- Closes a 120 mm bearing bore in a gearbox case and backs up the bearing.
- Measure from the case's outer face. The bearing cup's back lies 12 mm inside it; a selected shim pack, nominally 1 mm thick and 100 × 120 mm, goes between cup and cover.
- Leave 0.05 mm of end play at this side.
- Six M10 screws go into the case on a 156 mm circle.
- The case is split through the bore's axis, and the joint line crosses the face.
- Covers on either side have straight edges 89 mm from this axis, along the joint.
- Thrust from the bearing: up to about 25 kN outwards. Oil lies behind the cover, whose seating face is bedded in liquid sealant.
- Two per gearbox, 600 a year.

Thrust sets the form: a ring-shaped spigot reaches 10.95 mm into the bore and meets the shims. That leaves 0.05 mm of play with a 1 mm pack. The ring is 8 mm wide, and 25 kN on its end face gives about 10 N/mm².

The plate is 12 mm thick and 186 mm across, which gives the screws iron all round. A full circle would hit its neighbours, so two flats cut it to 87 mm each side and leave 2 mm gaps. The screws start 30° from the joint line, so none falls on the split. Each carries about 4 kN of the thrust.

I sand cast it in iron, leave the flats as cast, and turn the spigot and seating face. The spigot is 119.9 mm across, with a chamfer to lead it in.

The spigot's root has a 0.4 mm radius, and the gap around the spigot is only 0.05 mm. On a plain spigot that radius meets the case's sharp bore edge and holds the cover about 0.2 mm off its face, and the play grows to about 0.25 mm. So I undercut the spigot by 0.5 mm at its root and run the groove out 2.5 mm from the seating face. The radius then ends 0.15 mm inside the bore's edge, and the cover seats flat.

The part in FreeCAD (millimetres):

```python
"""Second cover."""

import math
import FreeCAD as App
import Part
from FreeCAD import Vector

FACE_Y = 145
outside, width = 120, 41  # bearing 33213
CONE_Y = 92  # backs of the cones
SHIM, END_PLAY = 1, 0.1  # the pack of DIN 988 shims behind each cup is made up, from 0.5 to 1.5, to leave each cross shaft this play when cold
radius, left, right = 93, 87, 87
screw, circle, screws, start = 10, 156, 6, 30
COVER = 12
SPIGOT_WALL, SPIGOT_PLAY = 8, 0.1
CLEARANCE = {8: 9, 10: 11, 12: 13.5}  # ISO 273


def outline(*corners):
    """A face through (radius, z) corners; a third number is that corner's radius. The last corner is sharp."""
    points = [Vector(c[0], 0, c[1]) for c in corners]
    edges = []
    end = points[-1]
    for i, (p, corner) in enumerate(zip(points, corners)):
        if len(corner) == 3:
            r = corner[2]
            back = (points[i - 1] - p).normalize()
            ahead = (points[i + 1] - p).normalize()
            inward = (back + ahead).normalize()
            half = back.getAngle(ahead) / 2
            reach = r / math.tan(half)
            middle = p + inward * (r / math.sin(half) - r)
            edges.append(Part.LineSegment(end, p + back * reach).toShape())
            end = p + ahead * reach
            edges.append(Part.Arc(p + back * reach, middle, end).toShape())
        else:
            edges.append(Part.LineSegment(end, p).toShape())
            end = p
    return Part.Face(Part.Wire(edges))


def circle_of(diameter, count, start):
    angles = [math.radians(start + 360 * k / count) for k in range(count)]
    return [(diameter / 2 * math.cos(a), diameter / 2 * math.sin(a)) for a in angles]


def turned(corners):
    """The solid that (radius, z) corners sweep about z."""
    return outline(*corners).revolve(Vector(0, 0, 0), Vector(0, 0, 1), 360)


# The flange lies on z = 0, and the spigot below it takes the thrust from the cup's shims.
cup_back = CONE_Y + width
spigot = cup_back + SHIM + END_PLAY / 2 - FACE_Y
r = (outside - SPIGOT_PLAY) / 2
hollow = outside / 2 - SPIGOT_WALL

plate = turned([
    (0, COVER),
    (radius, COVER, 3),
    (radius, 0),
    (r - 0.5, 0, 0.4),  # undercut, so that the root's radius clears the case's sharp bore edge
    (r - 0.5, -1.5),
    (r, -2.5),
    (r, spigot + 1),
    (r - 1, spigot),
    (hollow, spigot),
    (hollow - 1, 1, 3),
    (0, 1),
])

# flats on both sides
plate = plate.common(Part.makeBox(left + right, 4 * radius, 4 * COVER, Vector(-left, -2 * radius, -2 * COVER)))

holes = [Part.makeCylinder(CLEARANCE[screw] / 2, COVER, Vector(x, y, 0)) for x, y in circle_of(circle, screws, start)]
plate = plate.cut(holes)

result = plate
Part.show(result)
```
